Design the fitting that carries a launch tube on the left wing's trailing edge. A catapult pushes the tube straight forward with 350 N.

Datum: the centre of the tube's shoulder, z forward along the push.
- Tube: 28 mm outside, with a spigot 25.6 mm across and 20 mm long reaching forward from the shoulder.
- Aerial inside the tube: 12 mm across, its front end at z = 45. Its lead goes on into the wing through a slot in both skins, 5.5 mm wide, which reaches 28 mm ahead of the trailing edge.
- Wing: the trailing edge is 2 mm thick and crosses at z = 61, 3.7 mm above the axis, swept back 17.7° outboard. Going forward, the upper skin rises at 10° and the lower one falls at 3°. Both skins are 0.8 mm thick and can take the push.

It sits in the airstream, in rain and sun. 150 a year.

The push has to get from a round shoulder into two thin, sloping skins. I make a 31 mm body that straddles the trailing edge with a lip above and a longer one below. Ahead of the lead's cavity the lower lip alone gives over 2,000 mm² of glue, so 350 N shears it at less than 0.2 MPa.

The shape follows the wing and is hollow inside, which suits printing in ASA at 150 a year; ASA also stands sunlight. It is printed upright on its rear face, so the push presses the layers together, and with enough perimeters to make the lips solid.

The tube's seat is 25.8 mm wide and 21 mm deep, in a wall of 2.6 mm. Ahead of it a 12.2 mm bore holds the aerial, and a widening cavity lets the lead bend up into the wing.

Outside, the body tapers forward for the air. The lips end at z = 110 and z = 205, before they get too thin to print. The part is painted.

CAD program (CadQuery, mm):

```python
"""Left socket. Straddles the trailing edge and runs out into the wing's underside; z points forward from its rear face."""

import math
import cadquery as cq

INCIDENCE, WING_Z = 3.5, 256
APEX, ROOT_TE = 207, 763                # leading and trailing edge on the centre line
LE_SWEEP, TE_SWEEP = 27, 17.7
WEDGE, TE_HALF = 0.115, 1.0             # slope and edge of the section's straight rear part
CREST = {1: 0.45, -1: 0.7}              # share of the chord that is curved, above and below
BOND = 0.15
TUBE_X, TUBE_Z, TUBE_D, SOCKET_D = 445, 197, 28, 31
SOCKET_TIP = 745
SOCKET_FULL = 885
SOCKET_END = 964
TUBE_SEAT = 20
SOCKET_LIPS = (110, 205)                # the upper and the lower lip end before they get thinner than two beads
SIDES = (1, -1)                         # upper and lower


def sin(angle):
    return math.sin(math.radians(angle))


def cos(angle):
    return math.cos(math.radians(angle))


def tan(angle):
    return math.tan(math.radians(angle))


def lead(x):
    return APEX + abs(x) * tan(LE_SWEEP)


def trail(x):
    return ROOT_TE + abs(x) * tan(TE_SWEEP)


def foil(x, side, u, inset):
    """A point (y, height) of the wing section's curved part, from the nose (u = 0) to its end (u = 1), inset from the outside."""
    chord = trail(x) - lead(x)

    def outside(u):
        share = CREST[side] * (1 - cos(90 * u))
        return lead(x) + share * chord, (WEDGE * chord * (1 - share) + TE_HALF) * sin(90 * u)

    (y, h), (y0, h0), (y1, h1) = outside(u), outside(u - 1e-5), outside(u + 1e-5)
    step = math.hypot(y1 - y0, h1 - h0)
    inset *= math.hypot(1, tan(LE_SWEEP) * (h1 - h0) / step)
    return y + inset * (h1 - h0) / step, h - inset * (y1 - y0) / step


def foil_end(x, inset):
    return trail(x) - inset, TE_HALF + inset * (WEDGE - math.hypot(1, WEDGE))


def curve(points):
    return cq.Edge.makeSpline([cq.Vector(*p) for p in points], parameters=list(range(len(points))))


def wing_section(x, side, inset):
    """Half a section: the curved part and the straight tail, both reaching a little past the parting."""
    points = [(x, y, side * h) for y, h in (foil(x, side, k / 20, inset) for k in range(-1, 21))]
    (y, h), foot = foil_end(x, inset), -side * (2 + inset / 4)
    corners = [cq.Vector(*p) for p in (points[-1], (x, y, side * h), (x, y, foot), points[0])]
    lines = [cq.Edge.makeLine(a, b) for a, b in zip(corners, corners[1:])]
    return cq.Wire.assembleEdges([curve(points), *lines])


def wing(side, inset, start, end):
    """The upper or the lower half of the left wing between two stations."""
    return cq.Solid.makeLoft([wing_section(x, side, inset) for x in (start, end)], True)


WING = cq.Location((0, 0, WING_Z), (1, 0, 0), -INCIDENCE)


def block(x0, x1, y0, y1, z0, z1):
    return cq.Workplane("XY").box(x1 - x0, y1 - y0, z1 - z0, centered=False).translate((x0, y0, z0))


SOCKET_PLACE = cq.Location((TUBE_X, SOCKET_END, TUBE_Z), (1, 0, 0), 90)

here, radius = SOCKET_PLACE.inverse * WING, SOCKET_D / 2
full, tip, seat = SOCKET_END - SOCKET_FULL, SOCKET_END - SOCKET_TIP, TUBE_D / 2 - 1.1
halves = [wing(side, -BOND, TUBE_X - 30, TUBE_X + 30 + side).moved(here) for side in SIDES]

socket = (
    cq.Workplane("XZ")
    .moveTo(radius - 0.6, 0)
    .lineTo(radius, 0.6)
    .lineTo(radius, full)
    .radiusArc((4, tip), -850)
    .lineTo(0, tip)
    .lineTo(0, 105)
    .lineTo(2, 105)
    .lineTo(10.5, 95)
    .lineTo(7.5, 49)
    .lineTo(5, 46)
    .lineTo(6.1, 45)
    .lineTo(6.1, TUBE_SEAT + 9)
    .lineTo(seat, TUBE_SEAT + 1)
    .lineTo(seat, 0.5)
    .lineTo(seat + 0.5, 0)
    .close()
    .revolve(360, (0, 0, 0), (0, 1, 0))
)
for half in halves:
    socket = socket.cut(cq.Workplane(obj=half))
socket = socket.cut(block(-20, 20, 0, 20, SOCKET_LIPS[0], tip)).cut(block(-20, 20, -20, 20, SOCKET_LIPS[1], tip))

result = socket
```
